The user of a hand winch cranks by a handle that must spin in the palm. It turns on a fixed steel spindle at the end of the crank arm.

- Spindle: 12 mm diameter, 89 mm long from the arm's face to the underside of its head. The head is 19 mm across and 6 mm high.
- The handle is slipped on before the spindle is bolted to the arm, and nothing else holds it.
- Room for a gloved hand: at least 85 mm.
- The head must not catch the palm.
- Force: 146 N in normal work, up to 330 N with both hands.
- Sun, rain, salt and grease; no upkeep.
- 30,000 a year, at a low price.

I mould it in black polypropylene, which shrugs off salt and grease and runs on steel without oil. It is 96 mm long, with a 26.5 mm belly for the palm and a 24.5 mm collar at each end to help keep the hand from sliding off. The collars stand 75 mm apart, so a gloved hand lies partly on them.

A solid handle would cool slowly and sink, so it is cored. Only the ends touch the spindle: a 12.3 mm bore, 3 mm long, at the arm, and a 19.3 mm recess round the head. The recess is 8 mm deep, so the head lies below the end. There are 88 mm between arm end and recess floor, but the head's edge meets the 0.8 mm round in the recess's corner 0.3 mm before it would reach the floor, so the handle has about 0.7 mm of play on its spindle.

Every step of the hollow widens toward the outer end, and the core has half a degree of draft, so one core pulls out that way. The outside needs a mould that opens sideways.

The wall is not even: about 5 mm at the belly and 1.4 mm at the outer neck. With 330 N at mid-length, that neck still sees only about 4 MPa.

The model, in FreeCAD:

```python
"""Grip."""

import math

import FreeCAD as App
import Part
from FreeCAD import Vector

GRIP_L, GRIP_BELLY, GRIP_NECK, GRIP_COLLAR, GRIP_COLLAR_L = 96, 26.5, 20, 24.5, 10.5
GRIP_FLOOR, GRIP_CORE, GRIP_RECESS = 3, 15.8, 8
SPINDLE_D = 12
SPINDLE_HEAD = (19, 6)


def turned(*outline):
    """A solid of revolution about z from (diameter, z) points."""
    points = [Vector(d / 2, 0, z) for d, z in outline]
    profile = Part.Face(Part.makePolygon(points + points[:1]))
    return profile.revolve(Vector(0, 0, 0), Vector(0, 0, 1), 360)


def circles(shape):
    return [e for e in shape.Edges if isinstance(e.Curve, Part.Circle)]


def grip_core():
    """The grip's hollow: a bearing at the arm, a drafted core, and a recess that runs on the spindle's head."""
    bore, step, recess = SPINDLE_D + 0.3, GRIP_L - GRIP_RECESS, SPINDLE_HEAD[0] + 0.3
    wide = GRIP_CORE + 2 * (step - GRIP_FLOOR) * math.tan(math.radians(0.5))
    core = turned(
        (0, 0),
        (bore, 0),
        (bore + 0.1, GRIP_FLOOR),
        (GRIP_CORE, GRIP_FLOOR),
        (wide, step),
        (recess, step),
        (recess + 0.2, GRIP_L),
        (0, GRIP_L),
    )
    edges = [
        e for e in circles(core)
        if min(abs(2 * e.Curve.Radius - d) for d in (GRIP_CORE, recess)) < 0.001
    ]
    return core.makeFillet(0.8, edges)


def grip_outside():
    half = [(GRIP_COLLAR, 0), (GRIP_COLLAR, GRIP_COLLAR_L), (GRIP_NECK, GRIP_COLLAR_L + 2)]
    body = turned((0, 0), *half, (GRIP_BELLY, GRIP_L / 2), *[(d, GRIP_L - z) for d, z in half[::-1]], (0, GRIP_L))
    edges = [e for e in circles(body) if e.Curve.Radius < GRIP_BELLY / 2 - 0.1]
    return body.makeFillet(1.5, edges)


result = grip_outside().cut(grip_core())
Part.show(result)
```
